- Closes the back of a robotic hand's palm and carries its circuit board and tube rack. 5 a year, dry laboratory.
- Datum: centre of the arm flange; x toward the index finger, y out of the back, z toward the fingers (mm).
- Palm: meets it at y = 7, x −58 to 47, up to about z 109. Its cavity starts at z 34.5. M3 inserts at (x, z) (−46, 62), (−33, 32), (27, 32), (−9, 92); an M3 screw arrives from the front at (−4, 59).
- Board: 1.6 thick, front face at y 7.4, M3 holes at x 7 and 37, z 55 and 91. Rear-facing connectors at x 22: 19.5 × 4.25 at z 56 and 90, 33 × 8.9 at z 66. Sensor leads need tying down.
- Rack: seat at y 15, M3 screws at (−39, 43.5) and (11, 43.5), 30 N push.
- Six 3.2 mm tubes leave near (−18, 72).
- Wrist neck: 45 wide, top at z 24; it stays in place when the cover comes off.

The rack wants a flat seat at y = 15, and that flat is also a good face to print on. So the cover is printed in PLA, outer face down, with its lip and posts rising from a 2.5 mm wall.

The lip is 1.4 mm thick, reaches 1.5 mm into the palm's cavity with 0.3 mm of play, and is cut away round the four cover screws. Those screws are countersunk. Posts 8.5 mm across carry the centre screw's insert and the two rack inserts, which go in from outside. Four 8 mm posts end at y = 9, on the board's rear face.

Each plug window is 21 × 8 mm, larger than its socket, and leaves 1.8 mm beside the plug's latch, so that a fingernail or thin tool can press it. The tubes share one 40 × 9 mm slot. Two pairs of 2 mm holes take a lacing cord over the leads.

The lower edge stops at z 24.3 across the neck, so the cover lifts straight off past it. Before that, the hand's tubes must come off the rack, and the sensor leads must be unplugged and their lacing cords cut.

CAD program (build123d, mm):

```python
"""Back cover."""

import functools
from build123d import *

NECK_W = 45
NECK_TOP = 24
NECK_D = 24
PLAY = 0.3
M3 = 3
M3_CLEAR = 3.4
M3_COUNTERSINK = 6.72
INSERT_D, INSERT_L, BOSS_D = 4, 4, 8.5
PALM_ROWS = [
    (20, -28, 27, 9, -4, -12, -4, -4),
    (21, -33, 31, 11.5, -6.5, -13, -6.5, -6.5),
    (24, -37.5, 34, 15, -10.5, -14, -10.5, -10.5),
    (29, -41, 36, 18, -14, -15, -14, -13.5),
    (36, -44.5, 39.5, 18, -15, -18, -16, -13.5),
    (44, -48, 45, 18, -14.5, -23, -18, -12.5),
    (52, -51, 46.5, 18, -14, -27, -19, -12),
    (60, -53.5, 46.5, 18, -14, -29.5, -18.5, -12),
    (68, -56, 47, 18, -14, -31, -17, -12),
    (76, -57.5, 47, 18, -14, -31, -14.5, -12.5),
    (84, -58, 47, 18, -14, -31, -14, -12.5),
    (92, -58, 47, 18, -14, -31, -14, -13),
    (100, -58, 47, 18, -14, -31, -14, -13.5),
    (108, -58, 47, 18, -14, -31, -14, -13.5),
    (116, -58, 47, 18, -14, -31, -14, -13.5),
]
BEVEL_W, BEVEL_D, BACK_BEVEL, HOLLOW_X = 8, 9, 7, 4
ARC_X, ARC_Z = 34, -42  # centre of the knuckle arc
CROWN = [(-20, 135.5), (-10.5, 144.5), (11.5, 153), (20, 145)]  # y and radius of the knuckle ledge
CORNER_X, CORNER_Z, CORNER_CUT = 47, 103.5, 2.5
CENTRE_X = -4
CENTRE_Z = 59
PARTING_Y, BACK_Y, COVER_WALL = 7, 15, 2.5
ROOM_R = 143
HEEL_Z = 34.5
ROOM = [(-52, 68), (-47.5, 51), (-40.5, HEEL_Z), (33, HEEL_Z), (43.5, 46)]
LIP_T = 1.4
LIP_H = 1.5
COVER_SCREWS = [(-46, 62), (-33, 32), (27, 32), (-9, 92)]
TUBE_SLOT_X, TUBE_SLOT_Z, TUBE_SLOT_L, TUBE_SLOT_W = -18, 72, 40, 9
RACK_X = -14
RACK_Z = 39
RACK_WALL_H = 9
RACK_SCREW_X = 25
BOARD_X, BOARD_Z, BOARD_Y = 22, 73, 7.4
BOARD_W = 38
BOARD_H = 44
BOARD_T = 1.6
BOARD_EDGE = 4
SOCKET_AT, SOCKET_TURN = {"index": 17, "thumb": -17}, {"index": 0, "thumb": 180}  # latches away from the header
LACE_Z = {"index": 79, "thumb": 40}
LACE_SPAN = 13
LACE_HOLE = 2
SOCKET_W = 19.5
SOCKET_D = 4.25
HEADER_AT = -7
HEADER_W = 33
HEADER_D = 8.9
SEAT_Y = -10
SENSING = ("index", "thumb")
BELOW = (Align.CENTER, Align.CENTER, Align.MAX)
ABOVE = (Align.CENTER, Align.CENTER, Align.MIN)


def facing(y):
    """A plane across the palm at y: its x and y are the hand's x and z, and it looks out of the palm's face."""
    return Plane.XZ.offset(-y)


BOARD_HOLES = [(sx * (BOARD_W / 2 - BOARD_EDGE), sy * (BOARD_H / 2 - BOARD_EDGE)) for sx in (-1, 1) for sy in (-1, 1)]
BOARD_POSTS = [(BOARD_X - x, BOARD_Z + y) for x, y in BOARD_HOLES]
RACK_SCREWS = [(RACK_X + side * RACK_SCREW_X, RACK_Z + RACK_WALL_H / 2) for side in (-1, 1)]


def flowing(points, z):
    """A smooth curve at height z that follows a polygon; a point with a third number is a corner eased over that length."""
    poles = []
    for before, p, after in zip([points[0], *points], points, [*points[1:], points[-1]]):
        here = Vector(p[0], p[1], z)
        if len(p) > 2:
            ease = [here + (Vector(q[0], q[1], z) - here).normalized() * p[2] for q in (before, after)]
            poles += [ease[0], here, ease[1]]
        else:
            poles.append(here)
    spans = len(poles) - 2
    return Edge.make_bspline(poles, [0, 0, *range(spans + 1), spans, spans], 2)


def palm_section(z, left, right, back, rim, ridge_x, ridge_y, hollow):
    slim = min(1, (back - rim) / 32)
    wide, deep, rear = BEVEL_W * slim, BEVEL_D * slim, BACK_BEVEL * slim
    side = (rim + deep + back - rear) / 2
    face = [(right, side), (right, rim + deep, 2 * slim), (right - wide, rim, 2 * slim), (HOLLOW_X + 8, hollow), (HOLLOW_X - 6, hollow),
            (ridge_x + 7, hollow), (ridge_x, ridge_y), (ridge_x - 6, rim), (left + wide, rim, 2.5 * slim), (left, rim + deep, 3 * slim), (left, side)]
    behind = [(left, side), (left, back - rear, 2 * slim), (left + rear, back, slim), (right - rear, back, slim), (right, back - rear, 2 * slim), (right, side)]
    return Face(Wire([flowing(face, z), flowing(behind, z)]))


def room_outline(points, radius, inset=0.0):
    """The palm's room, seen from its face: a polygon under the knuckle arc."""
    with BuildSketch() as outline:
        Polygon(*points, (points[-1][0], 120), (points[0][0], 120), align=None)
        with Locations((ARC_X, ARC_Z)):
            Circle(radius, mode=Mode.INTERSECT)
        fillet(outline.vertices(), 3)
        if inset:
            offset(amount=-inset)
    return outline.sketch


@functools.cache
def palm_form():
    """The outer form that the palm and its cover are cut from."""
    with BuildPart() as form:
        loft([palm_section(*row) for row in PALM_ROWS])
        with BuildSketch(Plane.YZ.offset(ARC_X)) as crown:
            Polygon(*[(y, ARC_Z + r) for y, r in CROWN], (CROWN[-1][0], 160), (CROWN[0][0], 160), align=None)
            fillet(crown.vertices().filter_by(lambda v: CROWN[0][0] < v.X < CROWN[-1][0]), 4)
        revolve(axis=Axis((ARC_X, 0, ARC_Z), (0, 1, 0)), mode=Mode.SUBTRACT)
        with Locations(Pos(CORNER_X, SEAT_Y, CORNER_Z) * Rot(20, 0, 0) * Rot(0, 45, 0) * Pos(0, 0, -CORNER_CUT)):
            Box(30, 70, 15, align=ABOVE, mode=Mode.SUBTRACT)
        with Locations((0, 0, NECK_TOP)):  # shoulder that stands on the neck
            Box(NECK_W + 2 * PLAY, 2 * NECK_D, 10, align=BELOW, mode=Mode.SUBTRACT)
    return form.part


inner_y = BACK_Y - COVER_WALL
with BuildPart() as cover:
    add(palm_form())
    split(bisect_by=facing(PARTING_Y), keep=Keep.BOTTOM)
    split(bisect_by=facing(BACK_Y), keep=Keep.TOP)
    with Locations((0, 0, NECK_TOP + PLAY)):  # clear of the neck, so that the cover comes off with the hand on the arm
        Box(NECK_W + 2 * PLAY, 2 * NECK_D, 10, align=BELOW, mode=Mode.SUBTRACT)
    extrude(facing(PARTING_Y) * room_outline(ROOM, ROOM_R, PLAY), LIP_H, dir=(0, -1, 0))
    extrude(facing(inner_y) * room_outline(ROOM, ROOM_R, PLAY + LIP_T), inner_y, dir=(0, -1, 0), mode=Mode.SUBTRACT)
    with Locations(facing(PARTING_Y)):
        with Locations(*COVER_SCREWS):
            Cylinder(BOSS_D, LIP_H, align=ABOVE, mode=Mode.SUBTRACT)
        with Locations(*COVER_SCREWS, (CENTRE_X, CENTRE_Z), *RACK_SCREWS):
            Cylinder(BOSS_D / 2, inner_y - PARTING_Y, align=BELOW)
        with Locations((CENTRE_X, CENTRE_Z)):
            Cylinder(INSERT_D / 2, INSERT_L + 2, align=BELOW, mode=Mode.SUBTRACT)
    with Locations(facing(BOARD_Y + BOARD_T)), Locations(*BOARD_POSTS):
        Cylinder(INSERT_D / 2 + 2, inner_y - BOARD_Y - BOARD_T, align=BELOW)
        Cylinder(INSERT_D / 2, INSERT_L + 0.6, align=BELOW, mode=Mode.SUBTRACT)
    with Locations(facing(BACK_Y)):
        with Locations(*COVER_SCREWS):
            Cone(M3_COUNTERSINK / 2, M3 / 2, (M3_COUNTERSINK - M3) / 2, align=ABOVE, mode=Mode.SUBTRACT)
            Cylinder(M3_CLEAR / 2, BACK_Y - PARTING_Y, align=ABOVE, mode=Mode.SUBTRACT)
        with Locations(*RACK_SCREWS):
            Cylinder(INSERT_D / 2, BACK_Y - PARTING_Y, align=ABOVE, mode=Mode.SUBTRACT)
    with BuildSketch(facing(BACK_Y)):
        with Locations((TUBE_SLOT_X, TUBE_SLOT_Z)):
            SlotOverall(TUBE_SLOT_L, TUBE_SLOT_W)
        for name in SENSING:  # a window for each plug, with room to press its latch
            with Locations(Pos(BOARD_X, BOARD_Z + SOCKET_AT[name]) * Rot(0, 0, SOCKET_TURN[name]) * Pos(0, 1)):
                RectangleRounded(SOCKET_W + 1.5, SOCKET_D + 3.75, 1)
            with Locations((BOARD_X, LACE_Z[name])), GridLocations(LACE_SPAN, 0, 2, 1):
                Circle(LACE_HOLE / 2)
        with Locations((BOARD_X, BOARD_Z + HEADER_AT)):
            RectangleRounded(HEADER_W + 1.5, HEADER_D + 1.5, 1)
    extrude(amount=COVER_WALL, mode=Mode.SUBTRACT)

result = cover.part
```
